This shaft carries a welding robot's forearm and lets a 38 mm torch hose run through it with room to flex. Distances are from its front end, backward.

- Forearm: pilot bore 96 H7, 35 deep; seven M8 screws on a 39 mm radius, at 60° to 300° in steps of 40°; a 6 mm dowel at 0°.
- Seal for 100 mm: 40 to 50.
- Ball bearing 100 × 125 × 13, inner ring pressed on: 52 to 65.
- Loose gear wheel, bore 102, that must turn slightly: 68 to 73.
- Driven gear wheel, bore 70, pressed on: 73 to 83, with six M8 on an 86 mm circle, screwed from behind.
- Wave spring and shim: 119.5 to 122; they push a sliding bearing ring, bore 60, at 122 to 132.
- Seal for 60 mm: 134 to 142. The housing ends at 145.

Peak torque is 70 N m; allow 300 N m of bending. 600 a year.

Hose and bearings set the diameters here, not strength. A 52 mm bore leaves 7 mm round the hose. Even if all 300 N m reached the 69 mm section behind the wheel, it would see 300,000 / 21,850 = 14 MPa.

The shaft is turned from 42CrMo4 tube, 144 mm long. The seats of both bearings and both wheels are ground in one clamping, so they run true to one another.

A collar does several jobs. Its rear face takes the driven wheel and the six threads; its 101.96 mm step lets the loose wheel turn; its 108 mm rim holds that wheel with 0.1 mm of play and is the front bearing's shoulder. The front journal is 0.02 mm oversize for the press fit, while the rear one is 0.015 to 0.025 mm under 60, to let the spring move the ring. A standard bearing's bore may itself be 0.015 mm under 60: on a journal only 0.005 mm under, its ring would sit 0.01 mm tight and take up part of the spring's push. With this size the ring has 0 to 0.025 mm of play.

Long cones at the rear end and in front of the 100 mm seat lead the seals' lips on. The M8 threads for the forearm are 18 mm deep.

The part in build123d (millimetres):

```python
"""Hollow shaft along z: its rear end is at z = 56, and its front end, from which the brief measures backward, at z = 200."""

import math
from dataclasses import dataclass
from build123d import *

SPOT_FACE = 2
LEAD_IN = 0.5
SLIP = 0.04  # what a pilot is smaller than its seat
SLIDE = 0.02  # what the rear journal is smaller than 60, give or take 0.005, so that the spring can move the bearing's ring
CENTRE = (0, 0)
PITCH = {3: 0.5, 4: 0.7, 5: 0.8, 6: 1, 8: 1.25, 10: 1.5, 12: 1.75, 16: 2}
TAP_DRILL = {3: 2.5, 4: 3.3, 5: 4.2, 6: 5, 8: 6.8, 10: 8.5, 12: 10.2, 16: 14}
CLEARANCE = {3: 3.4, 4: 4.5, 5: 5.5, 6: 6.6, 8: 9, 10: 11, 12: 13.5, 16: 18}
COUNTERBORE = {3: 6, 4: 8, 5: 10, 6: 11, 8: 15, 10: 18, 16: 34}
WASHER = {5: (5.3, 10, 1), 6: (6.4, 12, 1.6), 8: (8.4, 16, 1.6)}  # ISO 7089
DRILL_POINT = 140


def point(axis, level, spot=CENTRE):
    u, v = spot
    return Vector({"X": (level, u, v), "Y": (u, level, v), "Z": (u, v, level)}[axis[-1]])


def sense(way):
    return -1 if way[0] == "-" else 1


def opposite(way):
    return ("+" if way[0] == "-" else "-") + way[1]


def seat(way, level, spot=CENTRE, turn=0):
    """The place on a face, with its z along the way."""
    return Plane(point(way, level, spot), point(way, 0, (1, 0)), point(way, sense(way))).location * Rot(0, 0, turn)


def polar(radius, angle, centre=CENTRE):
    return (centre[0] + radius * math.cos(math.radians(angle)), centre[1] + radius * math.sin(math.radians(angle)))


def bolt_circle(across, count, centre=CENTRE, first=0):
    return [polar(across / 2, first + 360 * k / count, centre) for k in range(count)]


def outline(corners):
    """The face inside a polygon with rounded corners."""
    spots, ends, edges = [Vector(c[0], c[1]) for c in corners], [], []
    for k, corner in enumerate(corners):
        here = spots[k]
        back, on = (spots[k - 1] - here).normalized(), (spots[(k + 1) % len(spots)] - here).normalized()
        radius, half = corner[2] if len(corner) > 2 else 0, math.radians(back.get_angle(on)) / 2
        ends.append([here + way * (radius / math.tan(half)) for way in (back, on)])
        if radius:
            crown = here + (back + on).normalized() * (radius / math.sin(half) - radius)
            edges.append(Edge.make_three_point_arc(ends[-1][0], crown, ends[-1][1]))
    edges += [Edge.make_line(a[1], b[0]) for a, b in zip(ends, ends[1:] + ends[:1]) if (a[1] - b[0]).length > 1e-6]
    return Face(Wire.combine(edges, 1e-5)[0])


def spun(profile, axis="Z", centre=CENTRE, mode=Mode.ADD):
    """A body of revolution; the profile's corners are (radius, level)."""
    solid = Solid.revolve(Plane.XZ * outline(profile), 360, Axis.Z)
    return feature(seat("+" + axis, 0, centre, 0 if axis == "Z" else 200) * solid, mode)


def feature(solid, mode):
    if mode != Mode.PRIVATE:
        add(solid, mode=mode)
    return solid


@dataclass
class Holes:
    """A pattern of holes: "drill" through, "sink" with a flat floor, "cone" for a countersunk head, "tap" or "ream"."""
    way: str
    level: float
    spots: list
    across: float
    depth: float
    kind: str = "drill"
    blind: bool = True
    fine: float = 0  # the pitch, if it isn't the coarse one

    @property
    def pitch(self):
        return self.fine or PITCH[self.across]

    @property
    def pilot(self):
        if self.fine:
            return self.across - self.fine
        return TAP_DRILL[self.across] if self.kind == "tap" else round(self.across - 0.2, 1)

    @property
    def pilot_depth(self):
        return self.depth + (2 * self.pitch if self.kind == "tap" else 1)

    def solids(self):
        r = self.across / 2
        profile = [(0, 0), (r, 0), (r - self.depth * (self.kind == "cone"), -self.depth), (0, -self.depth)]
        if self.kind in ("tap", "ream") and self.blind:
            core = self.pilot / 2
            tip = core / math.tan(math.radians(DRILL_POINT / 2))
            profile[3:] = [(core, -self.depth), (core, -self.pilot_depth), (0, -self.pilot_depth - tip)]
        hole = spun(profile, mode=Mode.PRIVATE)
        return [seat(self.way, self.level, s) * hole for s in self.spots]

    def threads(self):
        floor = self.level - sense(self.way) * self.depth
        return [{"male": False, "d": self.across, "pitch": self.pitch, "from": list(point(self.way, self.level, s)), "to": list(point(self.way, floor, s))} for s in self.spots if self.kind == "tap"]


@dataclass
class Screws:
    """A screwed joint: the heads lie toward the way, one grip beyond the joint's face."""
    way: str
    face: float
    spots: list
    size: int
    length: int
    grip: float
    standard: str = "ISO4762"

    @property
    def head(self):
        return self.face + sense(self.way) * self.grip

    def tapped(self, through=0):
        depth = through or math.ceil(self.length - self.grip + 1.5 * PITCH[self.size])
        return Holes(self.way, self.face, self.spots, self.size, depth, "tap", not through)

    def clear(self, beyond=0):
        return Holes(opposite(self.way), self.face, self.spots, CLEARANCE[self.size], self.grip + beyond)

    def clear_from_head(self):
        return Holes(self.way, self.head, self.spots, CLEARANCE[self.size], self.grip)

    def sunk(self, depth):
        return Holes(self.way, self.head + sense(self.way) * depth, self.spots, COUNTERBORE[self.size], depth, "sink")

    @property
    def washer_seat(self):
        return self.head - sense(self.way) * WASHER[self.size][2]

    def spot_faced(self, across):
        return Holes(self.way, self.washer_seat + sense(self.way) * SPOT_FACE, self.spots, across, SPOT_FACE, "sink")

    def places(self):
        return [seat(self.way, self.head, s) for s in self.spots]


def machine(cuts):
    if cuts:
        add([solid for cut in cuts for solid in cut.solids()], mode=Mode.SUBTRACT)


@dataclass
class Turned:
    """A turned piece along z from the start; outside and inside are steps (diameter, up to z). Its edges are chamfered."""
    start: float
    outside: list
    inside: list = ()
    edge: float = LEAD_IN
    cones: list = ()  # (z, drop in radius, length), in place of the outer chamfer at that z

    @property
    def end(self):
        return self.outside[-1][1]

    def contour(self, inner=False):
        steps, out = (self.inside, -1) if inner else (self.outside, 1)
        corners, z, cones = [], self.start, {c[0]: c[1:] for c in self.cones if not inner}
        for k, (across, to) in enumerate(steps):
            r = across / 2
            drops = [out * (r - steps[j][0] / 2) if 0 <= j < len(steps) else r for j in (k - 1, k + 1)]
            a, b = (min(self.edge, drop / 2, (to - z) / 3) if drop > 0.3 else 0 for drop in drops)
            (a, rise), (b, fall) = cones.get(z, (a, a)) if a else (0, 0), cones.get(to, (b, b)) if b else (0, 0)
            corners += [(r - out * a, z), (r, z + rise)] if a else [(r, z)]
            corners += [(r, to - fall), (r - out * b, to)] if b else [(r, to)]
            z = to
        return corners or [(0, self.start), (0, self.end)]

    def profile(self):
        return self.contour() + self.contour(True)[::-1]


NOSE = 55
REAR_BEARING = (60, 78, 10)
REAR_BEARING_AT = 68
WAVE_SPRING_FITTED = 2
SHIM = (60.2, 68, 0.5)  # peeled from 1.2 to give the spring its fitted height
SHIM_AT = REAR_BEARING_AT + REAR_BEARING[2]
FRONT_BEARING = (100, 125, 13)
FRONT_BEARING_AT = 135
ROOT_BACK = 165
SHAFT_END = 200
ROOT_FRONT = 285
HOSE_BORE, SHAFT_PILOT = 52, 96
ROOT_RADIUS, ROOT_ANGLES = 39, range(60, 301, 40)
ROOT_SCREWS = Screws("+X", SHAFT_END, [polar(ROOT_RADIUS, a) for a in ROOT_ANGLES], 8, 100, ROOT_FRONT - SPOT_FACE + WASHER[8][2] - SHAFT_END)
ROOT_DOWEL, ROOT_DOWEL_SPOT = (6, 16), (ROOT_RADIUS, 0)
WHEEL_WEB = 117
WHEEL_FRONT = 127
WHEEL_BORE = 70
SCISSOR_FRONT, SCISSOR_BORE = 132, 102
WHEEL_SCREWS = Screws("-Z", WHEEL_FRONT, bolt_circle(86, 6), 8, 20, WHEEL_FRONT - WHEEL_WEB, "ISO7380")
HOLLOW_SHAFT = Turned(NOSE + 1, [(REAR_BEARING[0] - SLIDE, SHIM_AT + SHIM[2] + WAVE_SPRING_FITTED), (WHEEL_BORE - 1, WHEEL_WEB), (WHEEL_BORE + 0.02, WHEEL_FRONT), (SCISSOR_BORE - SLIP, SCISSOR_FRONT + 0.1),
                                 (108, FRONT_BEARING_AT), (FRONT_BEARING[0] + 0.02, ROOT_BACK - 2), (SHAFT_PILOT - SLIP, SHAFT_END)], [(HOSE_BORE, SHAFT_END)],
                      cones=[(NOSE + 1, 2, 4), (ROOT_BACK - 2, 1.8, 4)])  # the cones lead the seals' lips on
HOLLOW_SHAFT_CUTS = [Holes("+Z", SHAFT_END, ROOT_SCREWS.spots, ROOT_SCREWS.size, ROOT_SCREWS.tapped().depth, "tap"), WHEEL_SCREWS.tapped(),
                     Holes("+Z", SHAFT_END, [ROOT_DOWEL_SPOT], ROOT_DOWEL[0], ROOT_DOWEL[1] / 2, "ream")]
size = HOLLOW_SHAFT
cuts = HOLLOW_SHAFT_CUTS

with BuildPart() as piece:
    spun(size.profile())
    machine(cuts)

result = piece.part
```
